People brush past the sheet-steel hood of a warehouse robot at shin height. Its top edge, where the side sheets meet the flat top, must be round and look like one piece with them.

- Requirement: an edge radius of at least 5 mm, with no visible seam under the paint.
- Both sheets are 2 mm steel and meet at a right angle. Their edges can be trimmed to suit.
- Path, measured along the hood's outside from the point where side and front would meet: 564 mm back along the side and 494 mm across the front. In plan the corner has an outside radius of 60 mm.
- The part must lie flush with the outside of both sheets.
- The side sheets hang from the top sheet by this part. Beyond their few kilograms it carries only knocks.
- Each hood has two such runs, the second turned by half a turn. That makes 120 a year.

A round tube already has the edge that is wanted. At 12 mm diameter it gives a 6 mm radius, and both sheets can run into it flush with its outside. Folding the top sheet down instead would leave the rounded plan corner to be beaten or pressed.

The tube needs one 90 degree bend. To follow the hood's 60 mm corner flush, its middle line bends at 60 - 6 = 54 mm, which is 4.5 diameters and easy on an ordinary bender. The two legs end at the given lengths, so about 1.02 m of tube makes one rim.

Mild steel welds to the steel sheets. The wall is 1.5 mm, which leaves metal under the seams when they are ground flush and filled. It is coated together with the hood, so the paint runs across both joints.

The part in CadQuery (millimetres):

```python
"""Rim. Between the side sheets and the flat top; both seams are filled and ground flush.
The origin is on the floor under the hood's middle, with x forward and y to the left. Side and front would meet at x = 335, y = -300; the top's outside is at z = 262."""

import cadquery as cq

LENGTH, WIDTH, CORNER_R = 670, 600, 60
CORNER_X, CORNER_Y = LENGTH / 2 - CORNER_R, WIDTH / 2 - CORNER_R
SHEET = 2
LEDGE_Z = 260
SEAM = 46
RIM_D, RIM_WALL = 12, 1.5  # a tube rounds the hood's top edge
RIM_Z = LEDGE_Z + SHEET - RIM_D / 2
RIM_PATH = [
    (SEAM - CORNER_X, (RIM_D - WIDTH) / 2),
    ((LENGTH - RIM_D) / 2, (RIM_D - WIDTH) / 2),
    ((LENGTH - RIM_D) / 2, CORNER_Y - SEAM),
]
RIM_R = CORNER_R - RIM_D / 2

start, corner, end = RIM_PATH
path = (
    cq.Workplane("XY", origin=(0, 0, RIM_Z))
    .moveTo(*start)
    .lineTo(corner[0] - RIM_R, corner[1])
    .tangentArcPoint((corner[0], corner[1] + RIM_R), relative=False)
    .lineTo(*end)
)

result = (
    cq.Workplane("YZ", origin=(*start, RIM_Z))
    .circle(RIM_D / 2)
    .circle(RIM_D / 2 - RIM_WALL)
    .sweep(path)
)
```
